This housing carries one driven wheel of a farm cart and holds its bevel gears in oil. Measure z outward along the axle from the pinion's axis, x along the pinion, y vertical. A cover with a 134 mm spigot and six M6 screws on a 148 mm circle closes it at z = -34. A 62 x 16 mm ball bearing starts at z = 58, a 56 x 7 mm seal at 81. A 118 mm dust shield lies at z = 52 round the housing's 76 mm nose, on three M5 screws on a 92 mm circle; beyond it the wheel's hub, 114 mm inside, turns from z = 57. The pinion's 52 mm bearing cups start at x = 69.25, and its cap sits at x = 126 on four M8 bolts in a 50 mm square. The 122 mm ring gear may lie on either side, to z = ±30. Five M8 bolts at (87, ±50), (-20, ±82) and (-90, 0) run through 20 mm spacers to the frame plate. The wheel, at z = 140, brings 1,100 N upward and 660 N sideways, 254 mm below the axle. It works in mud, either way up, with a drain below and a breather above; 1,200 a year.

The shape is a closed bowl with a side snout, needed 1,200 times a year, so I cast it in iron in sand and machine only the seats, joint faces and holes. The bowl opens fully at the cover face, so the mould forms the inside without a separate core. The snout's sides run straight down to that face, so the pattern draws; the snout is cast solid and bored.

The bowl's walls are about 5 to 7 mm, thinnest at the bend near z = 30, and the inside clears the ring gear by about 3 mm. At the cover face the wheel's moment is 1,100 N × 174 mm + 660 N × 254 mm = 359 N m. Shared over the five bolts by height, that is 1.6 kN at the worst one, so the ears are 18 mm thick and blend into the wall. A 10 mm gusset ties the snout to the shoulder, and ribs stand behind the cap's bolts.

Equal pads with 12 mm plug holes on both sides give a drain below and a breather above, whichever way up it is mounted.

The part in build123d (millimetres):

```python
"""Wheel housing."""

import math
from functools import cache
from build123d import *

def polar(r, angle, about=(0, 0)):
    return about[0] + r * math.cos(math.radians(angle)), about[1] + r * math.sin(math.radians(angle))


def ring_of(r, count, first=0):
    return [polar(r, first + 360 * k / count) for k in range(count)]


def square_of(side):
    return [(i * side / 2, j * side / 2) for i, j in ((1, 1), (-1, 1), (-1, -1), (1, -1))]


def heading(a, b):
    return math.degrees(math.atan2(b[1] - a[1], b[0] - a[0]))


def rad(r):
    """A corner's third number is a chamfer; rad(r) makes it a radius."""
    return -r


def corners(points, closed=True):
    """Lines (start, end) and arcs (start, middle, end) along points, with their corners broken."""
    ends = []
    for k, p in enumerate(points):
        size, at = p[2] if len(p) > 2 else 0, p[:2]
        if not size:
            ends.append([at])
            continue
        back, on = heading(at, points[k - 1]), heading(at, points[(k + 1) % len(points)])
        opening = (on - back + 180) % 360 - 180
        half = math.radians(abs(opening) / 2)
        leg = size if size > 0 else -size / math.tan(half)
        middle = [polar(size - size / math.sin(half), back + opening / 2, at)] if size < 0 else []
        ends.append([polar(leg, back, at), *middle, polar(leg, on, at)])
    path = []
    for k, end in enumerate(ends):
        path += [tuple(end)] if len(end) > 1 else []
        if (closed or k + 1 < len(ends)) and math.dist(end[-1], ends[(k + 1) % len(ends)][0]) > 1e-6:
            path.append((end[-1], ends[(k + 1) % len(ends)][0]))
    return path


def belt(circles, grow=0):
    """Lines and arcs round circles (centre, radius) that are listed anticlockwise."""
    circles = [(c, r + grow) for c, r in circles]
    pairs = list(zip(circles, circles[1:] + circles[:1]))
    out = [heading(a, b) - math.degrees(math.acos((ra - rb) / math.dist(a, b))) for (a, ra), (b, rb) in pairs]
    path = []
    for k, ((a, ra), (b, rb)) in enumerate(pairs):
        wrap = (out[k] - out[k - 1]) % 360
        path += [(polar(ra, out[k - 1], a), polar(ra, out[k - 1] + wrap / 2, a), polar(ra, out[k], a)), (polar(ra, out[k], a), polar(rb, out[k], b))]
    return path


def rounded_box(w, h, r, at=(0, 0)):
    return [(at[0] + i * w / 2, at[1] + j * h / 2, rad(r)) for i, j in ((1, 1), (-1, 1), (-1, -1), (1, -1))]


def mirrored(half):
    """A closed outline from its half on +x."""
    return [*half, *[(-p[0], *p[1:]) for p in half[::-1] if p[0]]]


DRAFT, STOCK = 2, 2  # castings' draft and machining stock
PITCH = {3: 0.5, 4: 0.7, 5: 0.8, 6: 1, 8: 1.25, 10: 1.5, 12: 1.75}
CLEAR = {3: 3.4, 4: 4.5, 5: 5.5, 6: 6.6, 8: 9, 10: 11}
SEAT = 0.01
TAPER_ROLLER = (25, 52, 16.25)
CUP_SETBACK = 3.25
EARS = [(87, 50), (-20, 82), (-90, 0), (-20, -82), (87, -50)]
CLOSING_SCREWS = ring_of(74, 6, 30)
CLOSING_THREAD = 9.5
SPLIT, EAR_TOP, SPOT_FACE, REGISTER_D, SHIELD_Z, NOSE_Z, NOSE_D = -34, -16, 19, 134, 52, 89, 76
HOUSING = [(65, SPLIT - STOCK), (82.5, SPLIT - STOCK), (82, -19, rad(2)), (71.5, -18, rad(3)), (69.5, 26, rad(20)), (62, 44, rad(20)), (52, SHIELD_Z + STOCK, rad(3)),
           (41, SHIELD_Z + STOCK, rad(3)), (40, NOSE_Z + STOCK), (24, NOSE_Z + STOCK), (26, 41, rad(3)), (55, 39, rad(6)), (63.5, 29, rad(8))]
OUTER_BEARING_Z = 58
HUB_SEAL = (42, 56, 7)
HUB_SEAL_Z = 81
HUB_WEB_R = 26
HOUSING_BORE = [(REGISTER_D / 2 + 0.5, SPLIT), (REGISTER_D / 2, SPLIT + 0.5), (REGISTER_D / 2, SPLIT + 4), (32, SPLIT + 4), (32, OUTER_BEARING_Z - 4), (31 - SEAT, OUTER_BEARING_Z - 2),
                (31 - SEAT, OUTER_BEARING_Z + 16), (HUB_WEB_R, OUTER_BEARING_Z + 16), (HUB_WEB_R, HUB_SEAL_Z), (HUB_SEAL[1] / 2, HUB_SEAL_Z), (HUB_SEAL[1] / 2, NOSE_Z - 0.8), (HUB_SEAL[1] / 2 + 0.8, NOSE_Z)]
SNOUT_X, SNOUT_W, SNOUT_R, SNOUT_FLANGE, BOLT_RIB = 126, 68, 31.5, 10, (9, 36)  # the ribs behind the cap's bolts: radius, length
GUSSET, GUSSET_T = [(54, SHIELD_Z), (SNOUT_X - 22, SNOUT_R - 1)], 10  # from the housing's shoulder down to the snout
CUP_X = 66
SNOUT_THROAT = 48
CAP_BOLTS = square_of(50)
PLUG_Z = 22
PLUG_Y = 77
PLUG_D = 12
SHIELD_SCREWS = ring_of(46, 3, 60)


def face_of(path, plane=Plane.XY):
    return plane * Face(Wire([Edge.make_line(*s) if len(s) == 2 else Edge.make_three_point_arc(*s) for s in path]))


def outline(points, plane=Plane.XY):
    return face_of(corners(points), plane)


def section(points):
    """A half section (radius, height) to revolve about z."""
    return outline(points, Plane.XZ)


def level(z):
    return Plane.XY.offset(z)


def raise_to(sketch, z0, z1, draft=0, mode=Mode.ADD):
    """Extrudes a sketch that lies at z0 up or down to z1, narrowing by the draft."""
    if draft and (sketch.normal_at().Z > 0) != (z1 > z0):
        sketch = -sketch
    extrude(sketch, abs(z1 - z0), dir=(0, 0, math.copysign(1, z1 - z0)), taper=draft, mode=mode)


def bosses(points, r, z0, z1, draft=0, mode=Mode.ADD):
    top = r - abs(z1 - z0) * math.tan(math.radians(draft))
    planes = [Plane((*p, z0), z_dir=(0, 0, z1 - z0)) for p in points]
    add([Solid.make_cone(r, top, abs(z1 - z0), p) if draft else Solid.make_cylinder(r, abs(z1 - z0), p) for p in planes], mode=mode)


def holes(points, d, z0, z1, draft=0):
    bosses(points, d / 2, z0, z1, draft, Mode.SUBTRACT)


def hole_along(at, way, d, depth):
    add(Solid.make_cylinder(d / 2, depth, Plane(at, z_dir=way)), mode=Mode.SUBTRACT)


def drill_depth(d, thread):
    """A blind tapped hole is drilled this deep."""
    return thread + 1.7 * PITCH[d]


def tapped_along(at, way, d, thread):
    core, deep = (d - PITCH[d]) / 2, drill_depth(d, thread)
    shape = section([(0, -1), (d / 2, -1), (d / 2, thread), (core, thread), (core, deep), (0, deep + core * math.tan(math.radians(20)))])
    add(Plane(at, z_dir=way) * Solid.revolve(shape, 360, Axis.Z), mode=Mode.SUBTRACT)


def tapped(points, d, z, way, thread):
    for p in points:
        tapped_along((*p, z), (0, 0, way), d, thread)


def turn_off(points):
    revolve(section(points), Axis.Z, mode=Mode.SUBTRACT)


def bore_out(points):
    """Bores along a line of (radius, height), out to the axis."""
    turn_off([(0, points[0][1]), *points, (0, points[-1][1])])


def face_off(z, way, inside=0, outside=260):
    turn_off([(inside, z), (outside, z), (outside, z + 20 * way), (inside, z + 20 * way)])


def tombstone(half, foot, top, corner, plane):
    """An upright outline with draft and round shoulders, standing on the parting."""
    lean = (top - foot) * math.tan(math.radians(1.2))
    return outline(mirrored([(half + lean, foot), (half, top, rad(corner))]), plane)


def leaning_end(x, foot, turn=0):
    """Cuts an end face with draft, x from the axis at the parting."""
    wedge = outline([(x, foot), (x + 20, foot), (x + 20, foot + 100), (x - 100 * math.tan(math.radians(1.2)), foot + 100)], Plane.XZ.offset(-40))
    extrude(wedge.rotate(Axis.Z, turn), 80, dir=(*polar(1, turn - 90), 0), mode=Mode.SUBTRACT)


@cache
def housing_casting():
    foot, (rib_r, rib_length) = SPLIT - STOCK, BOLT_RIB
    with BuildPart() as flange:
        extrude(tombstone(SNOUT_W / 2, foot, SNOUT_W / 2, 9, Plane.YZ.offset(SNOUT_X - SNOUT_FLANGE - 2)), SNOUT_FLANGE + 8, dir=(1, 0, 0))
        leaning_end(SNOUT_X + STOCK + 1, foot)
        leaning_end(SNOUT_FLANGE - SNOUT_X, foot, 180)
    with BuildPart() as rib:
        extrude(tombstone(rib_r - 0.5, foot, SNOUT_W / 2 - 0.5, rib_r - 1, Plane.YZ.offset(SNOUT_X - rib_length - 2)), rib_length, dir=(1, 0, 0))
        leaning_end(rib_length - SNOUT_X, foot, 180)
    with BuildPart() as gusset:
        (x0, z0), (x1, z1) = GUSSET
        raise_to(outline(rounded_box(x1 - x0 + 8, GUSSET_T, 0, ((x0 + x1) / 2, 0)), level(z1 - 4)), z1 - 4, z0, 3)
        extrude(outline([*GUSSET, (x1 + 10, z1), (x1 + 10, z0 + 1), (x0, z0 + 1)], Plane.XZ), GUSSET_T, both=True, mode=Mode.SUBTRACT)
    with BuildPart() as pad:
        extrude(tombstone(11, foot, PLUG_Z + 11, 10.5, Plane.XZ.offset(-PLUG_Y - 2)), PLUG_Y - 50, dir=(0, -1, 0))
        leaning_end(PLUG_Y + 1, foot, 90)
    with BuildPart() as body:
        revolve(section([(0, foot), *HOUSING[1:9], (0, NOSE_Z + STOCK)]), Axis.Z)
        extrude(tombstone(SNOUT_R, foot, SNOUT_R + 0.5, SNOUT_R - 1, Plane.YZ.offset(50)), SNOUT_X - 50, dir=(1, 0, 0))
        add([flange.part, *[rib.part.translate((0, y, 0)) for y, _ in CAP_BOLTS[:2]], gusset.part, pad.part, pad.part.rotate(Axis.Z, 180)])
        for ear in EARS:
            raise_to(face_of(belt([(ear, 11), (polar(62, heading((0, 0), ear)), 13)]), level(foot)), foot, EAR_TOP + 1.5, DRAFT)
        for x, y in (EARS[0], EARS[-1]):
            raise_to(face_of(belt([((x, y), 10), ((x - 12, 0.4 * y), 20)]), level(foot)), foot, EAR_TOP + 1.5, DRAFT)
        turn_off([(0, foot), (0, NOSE_Z + STOCK), *HOUSING[9:], HOUSING[0]])
    return body.part


cup = TAPER_ROLLER[1] / 2
with BuildPart() as housing:
    add(housing_casting())
    face_off(SPLIT, -1)
    turn_off([(NOSE_D / 2, SHIELD_Z), (70, SHIELD_Z), (70, NOSE_Z + 5), (0, NOSE_Z + 5), (0, NOSE_Z), (NOSE_D / 2, NOSE_Z, 1)])
    bore_out(HOUSING_BORE)
    hole_along((SNOUT_X, 0, 0), (1, 0, 0), 120, 10)
    mouth = [(0, 50), (SNOUT_THROAT / 2, 50), (SNOUT_THROAT / 2, CUP_X + CUP_SETBACK), (cup, CUP_X + CUP_SETBACK), (cup, SNOUT_X - 0.6), (cup + 0.6, SNOUT_X), (0, SNOUT_X)]
    revolve(outline([(x, r) for r, x in mouth]), Axis.X, mode=Mode.SUBTRACT)
    for y, z in CAP_BOLTS:
        tapped_along((SNOUT_X, y, z), (-1, 0, 0), 8, 13.5)
    holes(EARS, CLEAR[8], SPLIT, EAR_TOP)
    holes(EARS, SPOT_FACE, EAR_TOP, EAR_TOP + 5)
    tapped(CLOSING_SCREWS, 6, SPLIT, 1, CLOSING_THREAD)
    tapped(SHIELD_SCREWS, 5, SHIELD_Z, -1, 7.5)
    for side in (1, -1):
        hole_along((0, side * (PLUG_Y + 2), PLUG_Z), (0, -side, 0), PLUG_D, 22)

result = housing.part
```
